The hydraulic motor of an earth auger needs a housing that carries it and takes its torque. Heights are measured down from the pin on which the auger hangs. A closing cap, 128 mm across, sits on top at 63 mm; a flange for the motor's bearing unit, 170 mm outside, begins at 250 mm. Both are welded on. The motor between them is 108 mm across and ends at 70 mm; its own flange, 121 mm across, stands 4 mm into the housing's lower end. Its two hose ports face rearward, at 156 and 215 mm. Each takes a fitting that is screwed in from outside; its 21 mm shank passes the wall and its hexagon stays outside. At stall the motor puts 1,150 N m into the housing. It dips into wet soil and must fit easily down a 400 mm hole. 300 are needed a year.

Torque between two round ends asks for a closed tube. Stock S355 tube of 130 x 4 mm, sawn to 187 mm, needs no rolling and no long seam.

Inside it is 122 mm, so the motor's body has 7 mm all round, and as much above; its flange would have only 0.5 mm all round, which stock tube can't promise. It may come 1% small, which takes 1.3 mm and leaves 120.7 mm for a flange of 121 mm. So once the lower flange is welded on, the tube's lower end is turned out to 123 mm, 6 mm deep, which gives the motor's flange 1 mm all round; a tube that came 1% small keeps 2.85 mm of wall there, which sees 16 MPa. On a square end the cap would leave a 1 mm ledge, which is too narrow for its weld: a fillet that small has a throat of 0.7 mm, and a larger one melts the tube's edge away. This weld carries the whole torque and the auger's weight, so the tube's upper end is first bevelled on the outside, 3 mm at 45 degrees, and the weld fills the bevel.

The wall is chosen for welding and knocks more than for strength. At 1,150 N m the shear is 1,150,000 / (2π x 63² x 4) = 11.5 MPa.

Two 34 mm holes in line let the fittings' 21 mm shanks through, with 6.5 mm to spare all round for a port that sits off centre. They take less than a tenth of the girth, and even if the stress rises fourfold at their edges it stays near 50 MPa. Soil can get in there, which I accept, since the motor is sealed.

The model, in FreeCAD:

```python
"""Can."""

import FreeCAD as App
import Part
from FreeCAD import Vector

CAN_D = 130
CAN_T = 4
CAN_Z = (-250, -63)

AUGER_PORT_Z = (-156, -215)
CAN_HOLE = 34
CAP_BEVEL = 3  # for the cap's weld
FLANGE_ROOM = (123, 6)  # diameter, depth: turned out for the motor's flange, once the lower flange is welded on

bottom = Vector(0, 0, CAN_Z[0])
height = CAN_Z[1] - CAN_Z[0]

can = Part.makeCylinder(CAN_D / 2, height, bottom)
can = can.makeChamfer(CAP_BEVEL, [e for e in can.Edges if abs(e.CenterOfMass.z - CAN_Z[1]) < 0.01])
can = can.cut(Part.makeCylinder(CAN_D / 2 - CAN_T, height, bottom))
can = can.cut(Part.makeCylinder(FLANGE_ROOM[0] / 2, FLANGE_ROOM[1], bottom))
for z in AUGER_PORT_Z:
    can = can.cut(Part.makeCylinder(CAN_HOLE / 2, 20, Vector(-CAN_D / 2, 0, z), Vector(1, 0, 0)))

result = can
Part.show(result)
```
